- Parts a converter's rear air duct from its boards and carries the bridge: 8 kg, 5 g knocks.
- Datum: centre line x, height z, depth from wall.
- Chassis sides: inner faces 463 apart, seats at depth 86 within z 101–200 and 230–527; M4 screws at depth 76, z 135 and 310.
- Heat sink behind, 256 × 176, centre (−92, 218); M5 at ±42 and ±121 by ±76. Modules 62 × 122 stand on it at x −176, −92, −8.
- Capacitors pass through: 156 × 188, centre (132, 207), 5.5 air.
- M4 posts: z 112 (x −218, 221); 185 (−134, −50); 188, 264 (43, 221); 318 (−218, −122, −38, 46, 221).
- Steel angle behind, 20 × 30 × 1.5, 454 long, z 308–328, screwed to the posts at z 318; carries the heat sink's load to the sides.
- M5 posts: z 337, x −206, −110, 9.
- Leads 6.5 thick, lugs fitted: z 337, x −144, −60, −45, −27, −6, 24, 40, 58, 79, 125, 143, 164.
- Fans below blow upward, z 67.5, depth 9–129.
- Next plate starts at z 346.5.

One sheet has to seal the duct, locate the bridge and still come out past leads that already have lugs. I make it from 1.5 mm galvanised steel, laser cut for its many openings, then bent.

Four tabs rest on the chassis seats. Two side flanges, 20 mm deep, take the screws in pressed nuts and stiffen the edges. The angle behind carries the heat sink's load across to them, as the sheet between the openings is too weak to do it alone.

The bottom slopes forward 28 mm as a skirt, to depth 115. It turns most of the fans' air into the duct and leaves 14 mm of the stream for the boards.

The module openings are 68 × 128, 3 mm clear all round; the sink bolts to the sheet left round them. The capacitor opening leaves 6 mm of air, with round lands kept for the posts beside it.

Each lead has a 10 mm grommet hole with an 8 mm slot running out through the top edge. The 6.5 mm lead is laid in sideways, so its lug never has to pass a hole.

The part in CadQuery (millimetres):

```python
"""Duct plate. Carries the bridge. Its skirt leads the fans' air into the fins; the choke leads are laid into its open slots.

Here y is the height, and z runs forward from the plate's rear face, at depth 86 from the wall.
"""

from math import radians, sqrt, tan
import cadquery as cq

T, BEND_R, PLAY = 1.5, 1.5, 0.2  # sheet, inside bend radius, play at each chassis side
KNEE = T + BEND_R
CHASSIS_X = 233
FLANGE = 20
DUCT = 86
DUCT_SPAN = (99, 346)
SKIRT = 28
TAB = 14
PLATE_X = CHASSIS_X - 2 * T - KNEE
DUCT_SCREW_DEPTH, DUCT_SCREW_ZS = DUCT - 10, (135, 310, 382, 493)  # two for each plate
RAIL_Z = 318
RAIL_XS = (-218, -122, -38, 46, 221)
GROMMET_HOLE = 10
GROMMET_D = 14
GROMMET_Z = 337
LEAD_SLOT = 8
SINK_X = -92
SINK_Z = 218
SINK_SCREWS = [(x, z) for x in (-121, 121, 42, -42) for z in (-76, 76)]
MODULE = (62, 122)
LEG_XS = [SINK_X + 84 * k for k in (-1, 0, 1)]
CAN_D = 36
CAN_PITCH = (39, 38)
HALF_PITCH = 81
BANK_X, BANK_Z = 132, 207
BANK = [(half * HALF_PITCH + i * CAN_PITCH[0], k * CAN_PITCH[1]) for half in (-0.5, 0.5) for i in (-0.5, 0.5) for k in range(-2, 3)]
BANK_W, BANK_L = (2 * reach for reach in BANK[-1])  # between the outer cans' centres
HOLDER = (166, 200, 55)
HOLDER_FOOT = 12
HOLDER_HOLES = [(s * (HOLDER[0] + HOLDER_FOOT) / 2, k * CAN_PITCH[1]) for s in (-1, 1) for k in (-0.5, 1.5)]
HOLDER_SCREWS = [(BANK_X + u, BANK_Z + v) for u, v in HOLDER_HOLES]
POWER_HOLES = [(-218, 112), (221, 112), (-134, 185), (-50, 185), *HOLDER_SCREWS, *((x, RAIL_Z) for x in RAIL_XS)]
RELAY_XS = (-6, 79, 164)
LEAD_REACH = 27  # from a post to its grommet
LEAD_Z = GROMMET_Z + LEAD_REACH
LEG_POSTS = [(x + 32, GROMMET_Z - LEAD_REACH) for x in LEG_XS]
BRIDGE_POSTS, FILTER_POSTS, RELAY_POSTS = ([(x - off, LEAD_Z) for x in RELAY_XS] for off in (39, 21, 0))
LEAD_POSTS = LEG_POSTS + BRIDGE_POSTS + FILTER_POSTS + RELAY_POSTS
GROMMETS = [(x, GROMMET_Z) for x, _ in LEAD_POSTS]
TRAY_POSTS = [(x, GROMMET_Z) for x in (-206, -110, 9)]
CLINCH = {4: (5.4, 7.9, 2), 5: (6.4, 8.7, 2), 6: (8.7, 11, 4)}  # shank, body, height
STANDOFF = {3: 4.2, 4: 7.1, 5: 7.1}


def spread(places, pattern):
    return [(x + u, z + v) for x, z in places for u, v in pattern]


def skirted(bottom, top):
    """Flat sheet from bottom to top, with a skirt bent up by 45 degrees at the bottom."""
    lip = T / 2 / sqrt(2)
    miter = T / 2 * tan(radians(22.5))
    y, z = bottom - SKIRT, SKIRT + T / 2
    return (
        cq.Workplane("YZ", origin=(-PLATE_X, 0, 0))
        .polyline([
            (y - lip, z - lip), (bottom - miter, 0), (top, 0),
            (top, T), (bottom + miter, T), (y + lip, z + lip),
        ])
        .close()
        .extrude(2 * PLATE_X)
        .edges("|X").edges(">>Y[3]").fillet(BEND_R)
        .edges("|X").edges(">>Y[2]").fillet(KNEE)
    )


def deck(sheet, low, high):
    """Parts the air duct from the boards. Four tabs lie on the chassis, and two flanges take its screws at low and high."""
    x, end, relief = CHASSIS_X - 1.5 * T - PLAY, 13, 3
    outer, inner = x + T / 2, x - T / 2
    flanges = (
        cq.Workplane("XZ", origin=(0, high + end, 0))
        .polyline([
            (-outer, T - FLANGE), (-outer, T), (outer, T), (outer, T - FLANGE),
            (inner, T - FLANGE), (inner, 0), (-inner, 0), (-inner, T - FLANGE),
        ])
        .close()
        .extrude(high - low + 2 * end)
        .edges("|Y").edges(">>Z[-2]").fillet(BEND_R)
        .edges("|Y").edges(">Z").fillet(KNEE)
    )
    tabs = (
        cq.Workplane(origin=(0, (low + high) / 2, 0))
        .rarray(1, high - low + 2 * (end + relief) + TAB, 1, 2)
        .rect(2 * (CHASSIS_X + KNEE), TAB)
        .extrude(T)
    )
    screws = (
        cq.Workplane("YZ", origin=(-CHASSIS_X, 0, 0))
        .pushPoints([(z, DUCT_SCREW_DEPTH - DUCT) for z in (low, high)])
        .circle(CLINCH[4][0] / 2)
        .extrude(2 * CHASSIS_X)
    )
    return sheet.union(flanges).union(tabs).cut(screws)


plate = deck(skirted(*DUCT_SPAN), *DUCT_SCREW_ZS[:2])

module_windows = (
    cq.Workplane()
    .pushPoints([(leg, SINK_Z) for leg in LEG_XS])
    .rect(MODULE[0] + 6, MODULE[1] + 6)
    .extrude(T)
    .edges("|Z").fillet(3)
)
bank_window = (  # 6 of air round the cans
    cq.Workplane(origin=(BANK_X, BANK_Z, 0))
    .rect(BANK_W + CAN_D + 12, BANK_L + CAN_D + 12)
    .extrude(T)
    .edges("|Z").fillet(CAN_D / 2 + 6)
    .cut(cq.Workplane().pushPoints(HOLDER_SCREWS).circle(9).extrude(T))
)
lead_slots = (
    cq.Workplane()
    .pushPoints([(x, z + GROMMET_D / 2) for x, z in GROMMETS])
    .rect(LEAD_SLOT, GROMMET_D)
    .extrude(T)
)
plate = plate.cut(module_windows).cut(bank_window).cut(lead_slots)

for d, places in ((STANDOFF[4], POWER_HOLES), (STANDOFF[5], TRAY_POSTS), (GROMMET_HOLE, GROMMETS),
                  (5.5, spread([(SINK_X, SINK_Z)], SINK_SCREWS))):
    plate = plate.cut(cq.Workplane().pushPoints(places).circle(d / 2).extrude(T))

result = plate
```
